We need a cover for the cable space round the battery of a spraying drone. Origin: body centreline, z = 0 on the body's rim. Half the rim's outside runs (125, 100), (125, 231), (61, 262), (56, 286), (0, 301); the rim is 3 mm wide, but at its two front ends it is the edge of a 1.5 mm sheet, y 100.5 to 102. The battery opening inside it reaches x = ±88, y = 199 and stays open. A gasket on the rim is pressed to 1.3 mm.

Screw bosses for 2.9 mm screws stand at (±97, 122), (±67, 208) and (±44, 280), their tops at z = 1.3. Cover the two hinge castings as well: M3 threads at (±159, 179) and (±144, 216), z about -0.6, faces tilted 0.8°. A 13 mm bolt head at (±173, 195) rises to z = 3.

The battery socket comes up from below at (0, 214): collar 42 x 21, corner radius 5, top at z = 16, M3 threads at x = ±27 in a flange that is drawn up under the cover, with its own gasket. Two 10 mm leads pass near x = -102, y 168 to 229, up to z = 16. Sun, spray and hosing; 3,000 a year.

The cover has to keep water off the leads and carry the socket, outdoors all season, so I choose ASA, which keeps its colour in the sun. It is one injection moulding with a 2.2 mm wall, parted at its lower edge.

The edge stands 0.5 mm inside the rim's outside, so the wall presses the gasket over the rim and not beside it. At the front ends the wall spans y 100.2 to 102.4, and so covers the sheet's edge. A U-shaped ridge rises to z = 23. Its underside, at 20.8, clears the leads by almost 5 mm. Behind the battery a shelf at z = 11 has a window 0.25 mm larger than the collar all round, and the collar stands 5 mm through it.

Two flat wings at z = 8 cover the hinge castings. Their underside at 5.8 clears the bolt heads. All ten edge screws sit in wells with a 2.2 mm floor. The wells over the castings have 3° of draft, more than the 0.8° by which their seats tilt, so they still leave the mould straight up.

The six screws over the cable space stand inside the gasket. Under bare heads, water standing in their wells would creep through the 3.4 mm holes, which leave 0.25 mm round the screws, to the leads. So each of these six has a sealing washer of EPDM rubber under its head, 6 mm outside, 3 mm inside and 1 mm thick, which fits the 6.4 mm well. A screw 9.5 mm long still enters its boss by 6.3 mm, over twice its diameter.

CAD program (CadQuery, mm):

```python
"""Rear cover. The body's rim, the brief's z = 0, lies at z = 596 here."""

import math
import cadquery as cq

DRAFT = 1
BORE_DRAFT = 0.75
CLEAR_M3 = 3.4
HINGE_X = 173
REAR_HINGE = (196, 570)  # y, z
REAR_SWEEP = 21
HINGE_TILT = 1.5  # the crossed arms rise toward the tail
CHEEK_OUT = 25.5
WING_SCREWS = [(-19, -10), (-20, 30)]  # on the rear stubs
COVER_WALL = 2.2
SEAL_GAP = 1.3
FLANK_X = 125
REAR_RIM = 596
WELL_D = 6.4
WELL_FLOOR = 2.2
COVER_FRONT, COVER_IN, COVER_LIP, COVER_SHELF, COVER_RIDGE, COVER_HUMP, WING_TOP = 100.2, (88.5, 199.5), 602, 607, 619, 633, 604
COVER_INSET = 0.5  # except at the front ends, the cover's edge stands this far inside the edge of the body's rim, and so on the rim's middle
COVER_PLAN = [(FLANK_X - COVER_INSET, COVER_FRONT), (FLANK_X - COVER_INSET, 230.7), (60.2, 261.6), (55.6, 285.6), (0, 300.5)]
RIDGE_PLAN = [(0, COVER_FRONT), *COVER_PLAN[:2], (40, 271.3), (0, 271.3)]
HUMP_PLAN = [(0, 205), (63.6, 205), (63.6, 244), *COVER_PLAN[3:]]
SHELF_PLAN = [(0, 60), (COVER_IN[0] + 0.5, 60), (COVER_IN[0] + 0.5, 204), (42, 226), (0, 226)]
NOTCH_PLAN, NOTCH_TOP = [(0, 270), (23, 270), (27, 320), (0, 320)], (268, 627)
WING_PLAN = [(120, 138), (189, 186), (166, 237), (120, 235)]
RIDGE_LEAN, HUMP_LEANS, SHELF_LEAN, NOTCH_LEAN, WING_LEAN = 33, (14, 32), 24, 15, 12
COVER_SCREWS = [(97, 122), (67, 208), (44, 280)]  # each with a rubber sealing washer under its head, 6 x 3 x 1
SOCKET_Y = 214
SOCKET_SCREW_X = 27
SOCKET_COLLAR = (42, 21, 5)
Z = cq.Vector(0, 0, 1)


def tan(angle):
    return math.tan(math.radians(angle))


def sin(angle):
    return math.sin(math.radians(angle))


def cos(angle):
    return math.cos(math.radians(angle))


def level(z, sense=1):
    return cq.Plane((0, 0, z), normal=(0, 0, sense))


def facet(a, b, c, inside):
    """The plane through three corners that looks away from a point inside."""
    a, b, c, inside = (cq.Vector(*p) for p in (a, b, c, inside))
    normal = (b - a).cross(c - a)
    return cq.Plane(a, normal=normal if normal.dot(a - inside) > 0 else normal * -1)


def walls(plan, z, lean):
    """The planes along a plan that runs anticlockwise at height z; a positive lean widens them upward."""
    outward = [cq.Vector(b[1] - a[1], a[0] - b[0], 0).normalized() for a, b in zip(plan, plan[1:])]
    return [cq.Plane((*a, z), normal=out * cos(lean) - Z * sin(lean)) for a, out in zip(plan, outward)]


def beyond(plane, inset=0):
    """The space in front of a plane."""
    return cq.Workplane(plane).workplane(offset=-inset).rect(3000, 3000).extrude(2000)


def faceted(planes, inset=0, both_sides=True):
    """The convex body behind these planes, and behind their mirror images across the aircraft."""
    images = [cq.Plane((-p.origin.x, p.origin.y, p.origin.z), normal=(-p.zDir.x, p.zDir.y, p.zDir.z))
              for p in planes if both_sides and abs(p.zDir.x) > 1e-6]
    block = cq.Workplane("XY", origin=(0, 0, 400)).box(900, 900, 1000)
    for plane in planes + images:
        block = block.cut(beyond(plane, inset))
    return block


# The screw seats on the left; the right ones are their mirror images
HINGE = (cq.Location((HINGE_X, *REAR_HINGE))
         * cq.Location((0, 0, 0), (1, 0, 0), HINGE_TILT)
         * cq.Location((0, 0, 0), (0, 0, 1), REAR_SWEEP))
WING_SEATS = [HINGE * cq.Location((x, y, CHEEK_OUT - y * tan(BORE_DRAFT))) * cq.Location((0, 0, 0), (1, 0, 0), -BORE_DRAFT)
              for x, y in WING_SCREWS]
COVER_SEATS = [cq.Location((x, y, REAR_RIM + SEAL_GAP)) for x, y in COVER_SCREWS]


def on_seats(shape, seats):
    """A shape repeated on the seats of both sides."""
    return (
        cq.Workplane("XY")
        .pushPoints(seats)
        .eachpoint(lambda seat: shape.moved(seat))
        .combine()
        .mirror("YZ", union=True)
    )


def screw_wells(seats, draft=DRAFT):
    """Counterbores and clearance holes for a cover's screws."""
    well = (
        cq.Workplane("XZ")
        .polyline([(0, -0.01), (CLEAR_M3 / 2, -0.01), (CLEAR_M3 / 2, WELL_FLOOR), (WELL_D / 2, WELL_FLOOR),
                   (WELL_D / 2 + 40 * tan(draft), WELL_FLOOR + 40), (0, WELL_FLOOR + 40)])
        .close()
        .revolve(360, (0, 0, 0), (0, 1, 0))
    )
    return on_seats(well.val(), seats)


def well_bosses(seats, within, draft=DRAFT):
    r = (WELL_D + 3.2) / 2
    return on_seats(cq.Solid.makeCone(r, r + 40 * tan(draft), 40), seats).intersect(within)


def cover_form(inset):
    """The rear cover without its wings: a ridge round the battery, a hump at the tail, a shelf for the socket."""
    bottom = level(REAR_RIM - 10, -1)
    inner = [(0, 60), (COVER_IN[0], 60), COVER_IN, (0, COVER_IN[1])]
    notch = [facet((0, *NOTCH_TOP), (9, *NOTCH_TOP), (*COVER_PLAN[-1], COVER_LIP), (0, 300, 700)), *walls(NOTCH_PLAN, NOTCH_TOP[1], NOTCH_LEAN)]
    ridge = faceted([*walls(RIDGE_PLAN, REAR_RIM, -DRAFT), *walls(RIDGE_PLAN[1:], COVER_LIP, -RIDGE_LEAN), level(COVER_RIDGE), bottom], inset)
    hump = faceted([*walls(HUMP_PLAN, REAR_RIM, -DRAFT), *walls(HUMP_PLAN[1:4], COVER_LIP, -HUMP_LEANS[0]),
                    *walls(HUMP_PLAN[3:], COVER_LIP, -HUMP_LEANS[1]), level(COVER_HUMP), bottom], inset)
    return (
        ridge.union(hump)
        .cut(faceted(walls(inner, REAR_RIM, DRAFT), -inset))
        .cut(faceted([*walls(SHELF_PLAN, COVER_SHELF, SHELF_LEAN), level(COVER_SHELF, -1)], -inset))
        .cut(faceted(notch, -inset))
    )


def wing_forms(inset):
    wing = faceted([*walls([*WING_PLAN, WING_PLAN[0]], REAR_RIM, -WING_LEAN), level(WING_TOP), level(REAR_RIM - 10, -1)], inset,
                   both_sides=False)
    return wing.mirror("YZ", union=True)


def socket_plan(size, grow=0):
    return cq.Sketch().rect(size[0] + 2 * grow, size[1] + 2 * grow).vertices().fillet(5 + grow)


def make_rear_cover():
    window = (
        cq.Workplane("XY", origin=(0, SOCKET_Y, COVER_SHELF - 4))
        .placeSketch(socket_plan(SOCKET_COLLAR, 0.25))
        .extrude(6, taper=-DRAFT)
    )
    holes = (
        cq.Workplane("XY", origin=(0, SOCKET_Y, COVER_SHELF))
        .pushPoints([(-SOCKET_SCREW_X, 0), (SOCKET_SCREW_X, 0)])
        .circle(CLEAR_M3 / 2)
        .extrude(-COVER_WALL)
    )
    return (
        wing_forms(0)
        .cut(wing_forms(COVER_WALL))
        .union(cover_form(0))
        .cut(cover_form(COVER_WALL))
        .cut(beyond(level(REAR_RIM + SEAL_GAP, -1)))
        .union(well_bosses(COVER_SEATS, cover_form(COVER_WALL / 2)))
        .union(well_bosses(WING_SEATS, wing_forms(COVER_WALL / 2), 3))
        .cut(window)
        .cut(holes)
        .cut(screw_wells(COVER_SEATS))
        .cut(screw_wells(WING_SEATS, 3))
    )


result = make_rear_cover()
```
